Each of a quadcopter's four legs needs a lower part that trainees can replace in the field without tools. Its upper end slides 38 mm into a plastic socket, which can be drilled for any diameter up to 8 mm. The socket's mouth is 130.6 mm from the ground along the leg, and the leg leans 5° outward. A soft foot holds the lower end 3 mm above the ground, and a soft collar at the socket grips the leg. Landing on two feet puts 21 N on each. In a bad landing this piece should break before the arm does. 4,000 are needed a year, plus spares.

This piece is meant to be lost now and then, so it should cost almost nothing: a plain round rod of phenolic laminate, sawn to length, with no other work.

The diameter is a balance. At 6 mm and a modulus of 7 GPa, a rod fixed at the top and free at the foot buckles at π² × 7,000 × 63.6/(2 × 130.6)² = 64 N, three times the landing load. Sideways it breaks at about 16 N, taking 100 MPa for the laminate, which spares the arm.

Length follows from the leg: 38 mm in the socket plus 130.6 mm below it, less the 3 mm under the rod's end, makes 165.6 mm. Both ends are the same, so it cannot go in the wrong way up.

CAD program (build123d, mm):

```python
"""Leg rod."""

from math import cos, radians, sin
from build123d import *

ON_FLOOR = (Align.CENTER, Align.CENTER, Align.MIN)
BELLY = 160  # floor to the underside
BOTTOM_T = 2
BAY_FLOOR = BELLY + BOTTOM_T
DIHEDRAL = 5
ROOT_AXIS_Z = 27
REACH = 219.5  # middle of the root joint to the motor's axis
ROD_D = 6
ROD_TOP = 40
FOOT_D = 10.5
FOOT_SOLE = 3
FOOT_R = 1.5
TIP_Z = BAY_FLOOR + ROOT_AXIS_Z + REACH * sin(radians(DIHEDRAL))
LEG = (TIP_Z - (FOOT_D / 2 - FOOT_R) * sin(radians(DIHEDRAL)) - FOOT_R) / cos(radians(DIHEDRAL)) + FOOT_R
ROD_L = LEG - FOOT_SOLE - ROD_TOP

with BuildPart() as rod:
    Cylinder(ROD_D / 2, ROD_L, align=ON_FLOOR)

result = rod.part
```
